Two opposed needle sets in a cloth gripper are guided by one fixed part. It runs without grease, from 0 to 70 °C. Depths are from the face plate's underside, x from the centre; sizes in mm.

- Steel pins, 3.97 thick, along y. Set A fully out: (-8.6, 8.2 deep) and (27.5, 12.7 deep). Withdrawn: 5.37 toward -x and 3.1 deeper. Set B mirrors this in x.
- Aluminium needle bars, screwed to the pins, run at both sides, 9.7 apart.
- A yoke 5 thick and 40.4 long drives the inner pins from between, 41 N each. Its arms reach 19.4 deep, its 14 wide foot 24.7.
- Fixing: a 3.97 cross pin at x = 0, 10.2 deep; end seats 76 x 9.6 overall, 2.5 deep, with M2 screws at x = ±35.5.
- Pocket: 67 long, floor 25.2 deep. An air jet rises from it at x = -16 and must not blow into the yoke.
- 500 a year.

Dry sliding on steel calls for acetal. At 500 a year a mould isn't worth its price, so the block is milled from plate.

Four slots at 30 degrees, 4.05 mm wide, guide the pins. They run 0.8 mm past the travel at both ends, so a pin never strikes the plastic. The yoke moves in a well 5.3 mm wide, and with the block 9.5 mm wide each wall is 2.1 mm. Under a driven pin, at most 41 N on two walls is 41 / (2 x 2.1 x 3.97) = 2.5 MPa.

A sill 2 mm thick closes the well's foot, except for a window 21.3 mm long for the yoke's foot. The jet at x = -16 hits the sill and turns aside.

Notched ears lie in the end seats. By 70 °C a set's slots, 22 mm apart across their run, spread 0.1 mm more than the pins. That is more than their 0.08 mm play, but it doesn't jam them: the pins are also 29 mm apart along the run, so the set fits again once it tilts by 0.1 / 29 = 0.0034 rad, or 0.2 degrees. How it runs at 70 °C is to be tested.

The part in build123d (millimetres):

```python
"""Guide block. z = 0 is its foot; the face plate's underside lies on its top, at z = 21.7.

Names that end in _Z are heights above the gripper's foot. The face is the plate's outer side, 0.8 above its underside.
"""

from math import cos, radians, sin, tan
from build123d import *

DRILL_POINT = 140
LEAD_IN = 0.3
NEEDLE_ANGLE = 30
DEPTH_MAX = 2.5
TIP_RECESS = 0.6  # withdrawn tips lie this far below the face
SIN, COS, TAN = (f(radians(NEEDLE_ANGLE)) for f in (sin, cos, tan))
TIP_STROKE = DEPTH_MAX + TIP_RECESS
NEEDLE_STROKE, SIDE_STROKE = TIP_STROKE / SIN, TIP_STROKE / TAN
BODY_W = 24
BODY_H = 35
HEAD_H = 29
EAR_SEAT_R = 1.6
FACE_Z = BODY_H + HEAD_H
SLOTTED_Z = FACE_Z - 11
SLOTTED_HOLE_D = 4
FACE_T = 0.8
FACE_SCREW_X = 35.5
BLOCK_L, BLOCK_W, BLOCK_H, BLOCK_CHAMFER = 65, 9.5, 21.7, 0.5
EAR_SPAN, EAR_T, EAR_NOTCH_W = 75.4, 2.5, 2.8
WELL_W, WELL_RUN, SILL_T, SILL_WINDOW_RUN = 5.3, 39.4, 2, 16
GUIDE_SLOT_W = 4.05
CAM_OVERRUN = 0.8  # at both ends of every slot, so that a pin never strikes the slot's end
BLOCK_Z = FACE_Z - FACE_T - BLOCK_H
PIN_PLACES = DRIVEN_PIN, STEADY_PIN = (-8.6, 0), (27.5, -4.5)  # the yoke drives the first, on the needles' line of thrust
PIN_DROP = 9  # the driven pin below the face when the needles are fully out
PIN_TOP_Z = FACE_Z - PIN_DROP
GUIDE_SLOTS = [((way * (x - SIDE_STROKE / 2), PIN_TOP_Z + rise - TIP_STROKE / 2 - BLOCK_Z), way * NEEDLE_ANGLE) for way in (1, -1) for x, rise in PIN_PLACES]
GUIDE_SLOT_RUN = NEEDLE_STROKE + 2 * CAM_OVERRUN
CROSS_HOLE_RISE = SLOTTED_Z - BLOCK_Z
ON_BASE = (Align.CENTER, Align.CENTER, Align.MIN)


def half_section(*points):
    """The half section of a round piece, from (diameter, z) corners."""
    with BuildSketch(Plane.XZ) as section:
        Polygon(*[(d / 2, z) for d, z in points], align=None)
    return section.sketch


def cone_depth(d):
    return d / 2 / tan(radians(DRILL_POINT / 2))


def drilling(*steps, mouth=0, pointed=False):
    """The room of a hole that runs down from z = 0 in (diameter, depth) steps, with a countersunk mouth."""
    first = steps[0][0]
    points, top = [(0, 0)], 0
    if mouth:
        points.append((mouth, 0))
        top = (mouth - first) / 2
    for d, depth in steps:
        points += [(d, -top), (d, -depth)]
        top = depth
    points.append((0, -top - pointed * cone_depth(steps[-1][0])))
    with BuildPart() as room:
        revolve(half_section(*points), Axis.Z)
    return room.part


def on_front(z, y=-BODY_W / 2):
    return Location((0, y, z), (90, 0, 0))


with BuildPart() as block:
    Box(BLOCK_L, BLOCK_W, BLOCK_H - EAR_T, align=ON_BASE)
    chamfer(block.faces().sort_by(Axis.Z)[0].edges(), BLOCK_CHAMFER)
    with BuildSketch(Plane.XY.offset(BLOCK_H)):
        RectangleRounded(EAR_SPAN, BLOCK_W, EAR_SEAT_R)
        with Locations(*[(way * EAR_SPAN / 2, 0) for way in (-1, 1)]):
            SlotCenterToCenter(EAR_SPAN - 2 * FACE_SCREW_X, EAR_NOTCH_W, mode=Mode.SUBTRACT)
    extrude(amount=-EAR_T)

    # Well of the yoke, and the window in its sill
    for run, floor in (WELL_RUN, SILL_T), (SILL_WINDOW_RUN, 0):
        with BuildSketch(Plane.XY.offset(floor)):
            SlotCenterToCenter(run, WELL_W)
        extrude(amount=BLOCK_H, mode=Mode.SUBTRACT)

    # Guide slots and the hole of the cross pin
    with BuildSketch(Plane.XZ):
        with Locations(*[Location(centre, angle) for centre, angle in GUIDE_SLOTS]):
            SlotCenterToCenter(GUIDE_SLOT_RUN, GUIDE_SLOT_W)
    extrude(amount=BLOCK_W, both=True, mode=Mode.SUBTRACT)
    with Locations(on_front(CROSS_HOLE_RISE, -BLOCK_W / 2)):
        add(drilling((SLOTTED_HOLE_D, BLOCK_W), mouth=SLOTTED_HOLE_D + 2 * LEAD_IN), mode=Mode.SUBTRACT)

result = block.part
```
